- Joins a drone's centre wing, rotor boom and removable outer wing.
- Datum: the boom's axis at the fairing's front end; x outboard, y aft, z up.
- Boom: 20 mm tube, bonded and pinned (2.5 mm, y 254); 9 × 26 mm lead slots in its top at y 78 and 148. A collar follows at y 260.
- Centre wing's skins, 1 mm, end at x -13; outer wing's root is at x 16. Aerofoil from y 20-25 to 248, pitched 2°, chord line 20 mm up at y 0.
- Centre spar: 22 mm tube along x at y 117, z 23.
- From the outer wing: 18 mm joiner tube, which slides into the centre spar; 6 mm dowel, 12 mm long, at y 44, z 21.5; latch tongue, 12 × 4 × 22 mm, at y 176, z 17, held by an M4 thumb screw from above at x 3.
- Wing's socket: in a 17 × 11 mm sponge at y 147, z 22.
- Rotor: 52 N up, 327 mm ahead.
- 120 a year.

Bores and pockets enter this piece from the front, both sides and the top, and leads must turn inside it. Nylon powder printing makes all that in one piece without a mould.

A sleeve 25 mm across and 260 mm long takes the boom in a 20.3 mm bore. With pressure that changes evenly over that length, the rotor's 17 N m and its 52 N of lift push the wall up with only about 160 N in front and down with 110 N behind.

The aerofoil part fills the space between the two wings. Inboard, a spigot set 1.1 mm under the surface reaches 10 mm into the centre wing's skins, for glue. The spar passes through a 22.3 mm hole, so wing bending stays in the metal.

The wing's dowel has a 6.1 mm hole 14 mm deep, drilled to size after printing. The tongue has a slot of 12.6 × 4.5 mm under a 15 mm boss for the thumb screw. The sponge has a pocket 6 mm deep. Two hollow rooms lead the wires from the centre wing to slots over those in the boom.

The part in CadQuery (millimetres):

```python
"""Port boom fairing. Joins centre wing, boom and outer wing.

x runs outboard from the drone's middle, y aft from the fairing's front end, z up from the drone's feet:
the brief's datum lies at (329, 0, 162). The pod is the drone's body with the centre wing.
"""

import math
import cadquery as cq

POD_WALL = 1.0
BOND = 0.1  # glue line between a skin and what lies in it
SEAM = 0.1  # half the glue line between two pieces that butt
SLIP = 0.1  # on the diameter of a tube in a machined seat
PRINT_GAP = 0.15  # a side, round what goes into a printed piece
CLEAR = {2.2: 2.5, 2.5: 2.9, 3: 3.4, 4: 4.5, 10: 10.5}  # clearance holes by screw size
INCIDENCE, WING_Z = 2, 182  # the chord plane, and its height at y = 0
# slope, knee and nose of each side of an aerofoil: a curve from the nose to the knee, then straight
WING_FOIL = ((0.18, 0.62, 0.045), (0.04, 0.25, 0.022))  # upper and lower; 12% thick
TRAILING = 0.6  # half the thickness of a trailing edge
POD_X, ROOT_X, TIP_X = 316, 345, 1160  # where the pod's shells end, and the outer wing's skins begin and end
ROOT_LE, ROOT_TE, TIP_LE, TIP_TE = 25, 248, 165, 268
LAP = 10  # of a skin over a printed spigot
SPAR_Y, SPAR_Z = 117, 7  # centre spar and joiners, in the wing's frame
SPAR_D = 22
DOWEL_Y = 44
DOWEL_Z = 3
DOWEL_D = 6
DOWEL_L = 24
WING_PLUG_Y = 147
WING_PLUG_Z = 7
WING_PLUG_L = 6
GROMMET = (17, 11, 5)  # sponge in which the wing's socket floats, so that it takes no flight load
TONGUE_Y, TONGUE_Z, TONGUE_W, TONGUE_L, TONGUE_T = 176, 1, 12, 22, 4  # the latch that keeps a wing on
WING_SCREW_X, WING_SCREW_Z = 332, 17
BOOM_X = 329
BOOM_Z = 162
BOOM_D = 20
FAIRING_D, FAIRING_L = 25, 260
LEAD_SLOT = (9, 26)
LEAD_SLOT_YS = (78, 148)
PIN_HOLE = 2.55
FAIRING_PIN_Y = 254


def sin(degrees):
    return math.sin(math.radians(degrees))


def cos(degrees):
    return math.cos(math.radians(degrees))


def leading(x):
    return ROOT_LE + (TIP_LE - ROOT_LE) * (x - ROOT_X) / (TIP_X - ROOT_X)


def trailing(x):
    return ROOT_TE + (TIP_TE - ROOT_TE) * max(x - ROOT_X, 0) / (TIP_X - ROOT_X)


WING = cq.Plane((0, 0, WING_Z), (1, 0, 0), (0, sin(INCIDENCE), cos(INCIDENCE)))


def section(x):
    """The plane across the wing at x: aft along the chord, up, and outboard."""
    return cq.Plane((x, 0, WING_Z), (0, cos(INCIDENCE), -sin(INCIDENCE)), (1, 0, 0))


def wing_face(x, inset=0, least=0.5):
    """An aerofoil in the plane at x. With an inset it is the room inside a skin, cut off where it is `least` thick."""
    nose = leading(x)
    chord = trailing(x) - nose
    end = 1 - (least + 2 * (inset - TRAILING)) / (WING_FOIL[0][0] + WING_FOIL[1][0]) / chord if inset else 1
    foil = cq.Workplane(section(x))
    ends = []
    for side, (slope, knee, bulge) in zip((1, -1), WING_FOIL):
        line = [(nose + s * chord, side * (TRAILING + slope * chord * (1 - s) - inset)) for s in (knee / 3, knee, end)]
        height = max(bulge * chord - 1.2 * inset, bulge * chord / 3)
        foil = foil.bezier([(nose + inset, 0), (nose + inset, side * height), *line[:2]]).lineTo(*line[2])
        ends.append(line[2])
    outline = foil.lineTo(*ends[0]).wire().val()
    # the upper and lower curves join into one smooth edge round the nose
    return cq.Face.makeFromWires(outline).clean()


def inboard(face, length):
    return cq.Workplane(obj=cq.Solid.extrudeLinear(face, cq.Vector(-length, 0, 0)))


def fairing_room(front, rear, wall, end):
    block = cq.Workplane(WING).moveTo(BOOM_X, (front + rear) / 2).rect(100, rear - front).extrude(50)
    return inboard(wing_face(ROOT_X - end, wall), ROOT_X - POD_X + LAP).intersect(block)


def boom_rod(diameter):
    return cq.Workplane("XZ", origin=(BOOM_X, 0, BOOM_Z)).circle(diameter / 2).extrude(-FAIRING_L)


def screw_rod(diameter, length):
    top = cq.Workplane(WING).workplane(offset=WING_SCREW_Z)
    return top.moveTo(WING_SCREW_X, TONGUE_Y).circle(diameter / 2).extrude(-length)


room = POD_WALL + BOND
shell = cq.Solid.makeLoft([wing_face(x).outerWire() for x in (POD_X + 2 * SEAM, ROOT_X)], True)
spigot = inboard(wing_face(POD_X, room, 2), LAP + 1).translate((1, 0, 0))
web = cq.Workplane("XY", origin=(BOOM_X, ROOT_LE + 6, BOOM_Z)).box(
    FAIRING_D - 8, SPAR_Y, 18, centered=(True, False, False)
)
fairing = (
    cq.Workplane(obj=shell)
    .union(spigot)
    .union(web)
    .union(boom_rod(FAIRING_D))
    .union(screw_rod(15, 8))
)

# two rooms for the leads, open toward the pod and into the boom
for front, rear, end in ((DOWEL_Y + 7, SPAR_Y - 14, 3), (SPAR_Y + 14, TONGUE_Y - 10, WING_PLUG_L + 1.5)):
    fairing = fairing.cut(fairing_room(front, rear, room + 1.5, end))
lead_slots = (
    cq.Workplane("XY", origin=(0, 0, BOOM_Z))
    .pushPoints([(BOOM_X, y) for y in LEAD_SLOT_YS])
    .slot2D(LEAD_SLOT[1], LEAD_SLOT[0], 90)
    .extrude(FAIRING_D - 5)
)
fairing = fairing.cut(lead_slots)

boom_mouth = cq.Solid.makeCone(
    BOOM_D / 2 + 0.8, BOOM_D / 2, 0.8, cq.Vector(BOOM_X, 0, BOOM_Z), cq.Vector(0, 1, 0)
)
pin_hole = cq.Workplane("XY", origin=(BOOM_X, FAIRING_PIN_Y, BOOM_Z)).circle(PIN_HOLE / 2).extrude(FAIRING_D)
fairing = fairing.cut(boom_rod(BOOM_D + 2 * PRINT_GAP)).cut(cq.Workplane(obj=boom_mouth)).cut(pin_hole)

joint = section(ROOT_X)
for y, z, d, depth in (
    (SPAR_Y, SPAR_Z, SPAR_D + 2 * PRINT_GAP, ROOT_X),
    (DOWEL_Y, DOWEL_Z, DOWEL_D + SLIP, DOWEL_L / 2 + 2),
):
    bore = cq.Workplane(joint).moveTo(y, z).circle(d / 2).extrude(-depth)
    mouth = cq.Solid.makeCone(d / 2 + 0.6, d / 2 - 0.1, 0.7, joint.toWorldCoords((y, z)), cq.Vector(-1, 0, 0))
    fairing = fairing.cut(bore).cut(cq.Workplane(obj=mouth))

# the socket's back rests on the floor of the grommet's pocket
pocket = cq.Workplane(joint).moveTo(WING_PLUG_Y, WING_PLUG_Z).rect(*GROMMET[:2]).extrude(-WING_PLUG_L)
plug_lead = cq.Workplane(joint).moveTo(WING_PLUG_Y, WING_PLUG_Z).circle(2.5).extrude(-(WING_PLUG_L + 2))
tongue = (
    cq.Workplane(joint)
    .moveTo(TONGUE_Y, TONGUE_Z + TONGUE_T / 2)
    .rect(TONGUE_W + 0.6, TONGUE_T + 0.5)
    .extrude(-(TONGUE_L + 1))
)
fairing = fairing.cut(pocket).cut(plug_lead).cut(tongue).cut(screw_rod(CLEAR[4], WING_SCREW_Z + 1))

result = fairing
```
